Behind a hatch in a turntable's drum, crews plug in four cables from the control cabinet. Design the panel that holds the sockets; 20 a year.

Take the foot plate's top as height 0 and the hatch's middle as centreline, in mm; seen from the hatch, plus is to the right. The hatch is 190 wide, from height 128 to 428. The panel's front stands 225 inside it, facing out. The machine's own cables arrive at the back, in line with the sockets, which lie at −65 (M20 × 1.5 power socket), −10, 30 and 70 (M16 × 1.5 signal sockets).

M8 threads in the foot plate lie 42 behind the front, at −35 and 50. They are tightened from above with the sockets in place. Someone may pull on a plug with 100 N. It is dry inside, with some dust, and the panel should earth the sockets' shells. The foot plate is painted under the panel, so an earth wire joins it to the power socket's backshell.

An angle bent from one sheet is enough: a front 205 high and 200 wide, and a 65 foot that runs back under the sockets. I choose 4.76 steel because the sockets screw straight into it, and it gives a 1.5 pitch about three turns, with a nut or backshell behind to lock them. A 100 N pull at socket height bends the sheet with 17.5 N m, or 23 MPa.

The sockets sit in one row at height 175. That is 47 above the hatch's lower edge, so a hand and a plug come in level, and all four lie within the hatch's width.

The foot's two 9 mm holes fall between the sockets, so a long driver passes down beside their backs. The bend has an inside radius of 6.

The panel is laser cut, bent, then tapped, and zinc plated, which keeps the threads conducting to the sockets' shells.

CAD program (CadQuery, mm):

```python
"""Socket panel. Its front lies on x = 0 and its foot on z = 0."""

import cadquery as cq

PANEL_W = 200
PANEL_H = 205
PANEL_FOOT = 65
PANEL_T = 4.76
PANEL_BEND_R = 6
PANEL_SCREWS, PANEL_HOLE_D = [(-42, y) for y in (-35, 50)], 9  # between the sockets, where a driver passes
POWER_THREAD = 20
SIGNAL_THREAD = 16
SOCKET_H = 175
POWER_SOCKET_Y = -65
SIGNAL_SOCKET_YS = (-10, 30, 70)

bend = PANEL_BEND_R + PANEL_T
panel = (
    cq.Workplane("XZ")
    .moveTo(-PANEL_FOOT, 0)
    .lineTo(-bend, 0)
    .tangentArcPoint((0, bend), relative=False)
    .lineTo(0, PANEL_H)
    .lineTo(-PANEL_T, PANEL_H)
    .lineTo(-PANEL_T, bend)
    .tangentArcPoint((-bend, PANEL_T), relative=False)
    .lineTo(-PANEL_FOOT, PANEL_T)
    .close()
    .extrude(PANEL_W / 2, both=True)
)

screw_holes = cq.Workplane("XY").pushPoints(PANEL_SCREWS).circle(PANEL_HOLE_D / 2).extrude(PANEL_T)
power_hole = (
    cq.Workplane("YZ")
    .center(POWER_SOCKET_Y, SOCKET_H)
    .circle(POWER_THREAD / 2)
    .extrude(-PANEL_T)
)
signal_holes = (
    cq.Workplane("YZ")
    .pushPoints([(y, SOCKET_H) for y in SIGNAL_SOCKET_YS])
    .circle(SIGNAL_THREAD / 2)
    .extrude(-PANEL_T)
)

result = panel.cut(screw_holes).cut(power_hole).cut(signal_holes)
```
